Two circuit boards in a cargo drone stand in the stream of cooling air, which can carry rain. Each needs a cover; that makes 120 a year.

The board is 120 x 80 mm and its top lies up to 8.6 mm above the mounting plate. Take the board's middle, on the plate, as datum. Sockets stand in two rows at y = ±33, six to a row, 16 mm apart from x = -40 to 40. Plugs rise 8 mm above the board, and their 3.5 mm leads leave straight up. A flat rubber strip, 106 x 17 mm, will be glued over each row to seal the leads.

The plate has M4 threads at x = ±72, y = 0. The only loads are moving air and vibration. The cover must come off without unsoldering anything.

This is a small, lightly loaded box, and 120 a year doesn't pay for a mould. Sintered PA12 gives thin walls and fixing ears in one piece, and it insulates.

The cover is 128 x 88 x 32 mm outside with 1.2 mm walls. That leaves 2.8 mm round the board and about 22 mm above it, so the leads can straighten over their 8 mm plugs. The underside is open and sits on the plate.

Two slots in the roof, 96 x 8 mm, lie over the socket rows. The outer leads of a row span 83.5 mm, so they pass with room to spare. The rubber strip overlaps each slot by 5 mm at the ends and 4.5 mm at the sides, which is enough to glue. An ear at each end, 3 mm thick, takes an M4 screw at x = ±72, outside the walls, so a driver reaches it from above.

The part in build123d (millimetres):

```python
"""Board cover. Keeps rain and ram air off a board; its leads pass through two slots in the roof."""

from build123d import *

BOTH = (-1, 1)
UNIT_FOOT = 3
COVER_SIZE = (128, 88, 32)
COVER_WALL = 1.2
COVER_EAR = 72
PLUG_ROW = 33
CLEARANCE = {3: 3.4, 4: 4.5, 5: 5.5, 6: 6.6, 8: 9}


def cover_ears(centre):
    return [(centre[0] + way * COVER_EAR, centre[1]) for way in BOTH]


long, wide, high = COVER_SIZE
with BuildPart() as cover:
    with BuildSketch():
        RectangleRounded(long, wide, 5)
    extrude(amount=high)
    offset(amount=-COVER_WALL, openings=cover.faces().sort_by(Axis.Z)[0])
    with BuildSketch():
        RectangleRounded(2 * COVER_EAR + 14, 16, 5)
        Rectangle(long - COVER_WALL, wide, mode=Mode.SUBTRACT)
        with Locations(*cover_ears((0, 0))):
            Circle(CLEARANCE[4] / 2, mode=Mode.SUBTRACT)
    extrude(amount=UNIT_FOOT)
    with BuildSketch(Plane.XY.offset(high)):
        with GridLocations(1, 2 * PLUG_ROW, 1, 2):
            SlotOverall(96, 8)
    extrude(amount=-COVER_WALL, mode=Mode.SUBTRACT)

result = cover.part
```
